A pair of these posts carries the spout plate of a table-top water dispenser above its deck. Heights count from the deck's top face, on the post's centre line. The deck is 2.5 mm thick and is screwed to the post from below; the spout plate, also 2.5 thick, rests 105 up and is screwed from above. Both use 2.3 × 6 mm tapping screws with 4.8 mm heads. A shelf 2.5 thick, its mid-plane 51.75 up, pushes in from the side with a tab 10 mm wide. A 5 N push at the spout, 57.5 mm ahead of the centre line, is shared by both posts. Pupils assemble and dismantle them, and 40,000 are needed a year.

The screws run edgewise into the post, so the sheet must be thicker than their 2.3 mm: 2.5 mm plywood, laser cut.

The post is 22 mm wide and 105 high between shoulders. Two foot tabs, each 5.6 mm wide, stand 14 mm apart. Its corners are rounded by 1 mm, so half the spout's push tips the post about a point 10 mm ahead of the centre line, with 2.5 × 47.5 = 119 N mm. The rear screw, 17 mm behind that point, then pulls with 7 N, against an estimated 50 N hold.

One 10 mm tab enters the spout plate. Every tab has a slit 1.4 mm wide, in which the screw cuts 0.45 mm into each cheek. The slit runs 4 mm past the shoulder, so the tip has 0.5 mm of room. Tabs stand out 2.3 mm, just under flush, so that the heads clamp the neighbours. A slot of 10.2 × 2.6 mm holds the shelf.

The part in FreeCAD (millimetres):

```python
"""Upright."""

import FreeCAD as App
import Part
from FreeCAD import Vector

PLY = 2.5
SLOT_PLAY = 0.1  # over the sheet, which is sorted by thickness: a snug push fit
TAB = 10
TAB_PLAY = 0.2  # along a slot, where both faces are cut
TAB_OUT = PLY - 0.2  # just under flush, so that a screw's head bears on the outer panel
TAB_LEAD = 0.3  # lead-in on each corner of a tab
SLIT = 1.4  # a screw cuts its thread into both cheeks
CORNER = 1
LONG_SCREW = 6  # through the deck or the spout plate into a tab
TIP_ROOM = 0.5  # a slit runs on past the screw's tip
UPRIGHT_W, UPRIGHT_H = 22, 105
FOOT_PITCH = 14
FOOT_TAB = 5.6  # each has a screw from below
STRIP_H = 50.5


def corners(panel):
    """The edges of a panel that run through its thickness."""
    return [e for e in panel.Edges if e.BoundBox.ZLength > PLY / 2]


def tab(width):
    """A tab along x that reaches out to either side of a panel's edge."""
    outline = Part.makeBox(width, 2 * TAB_OUT, PLY, Vector(-width / 2, -TAB_OUT, 0))
    return outline.makeChamfer(TAB_LEAD, corners(outline))


def slit(screw):
    """The slit for a screw of that length in a tab that points to +y."""
    length = screw + TIP_ROOM
    return Part.makeBox(SLIT, length, PLY, Vector(-SLIT / 2, PLY - length, 0))


def slot(width):
    """The slot along x that takes a tab of that width."""
    length, height = width + TAB_PLAY, PLY + SLOT_PLAY
    return Part.makeBox(length, height, PLY, Vector(-length / 2, -height / 2, 0))


upright = Part.makeBox(UPRIGHT_W, UPRIGHT_H, PLY, Vector(-UPRIGHT_W / 2, 0, 0))
upright = upright.makeFillet(CORNER, corners(upright))

tabs = []
cuts = []
for side in (-1, 1):
    foot = App.Placement(Vector(side * FOOT_PITCH / 2, 0, 0), App.Rotation(Vector(0, 0, 1), 180)).toMatrix()
    tabs.append(tab(FOOT_TAB).transformed(foot))
    cuts.append(slit(LONG_SCREW).transformed(foot))

top = Vector(0, UPRIGHT_H, 0)
tabs.append(tab(TAB).translated(top))
cuts.append(slit(LONG_SCREW).translated(top))
cuts.append(slot(TAB).translated(Vector(0, STRIP_H + PLY / 2, 0)))

upright = upright.multiFuse(tabs).removeSplitter()
upright = upright.cut(cuts).removeSplitter()

result = upright
Part.show(result)
```
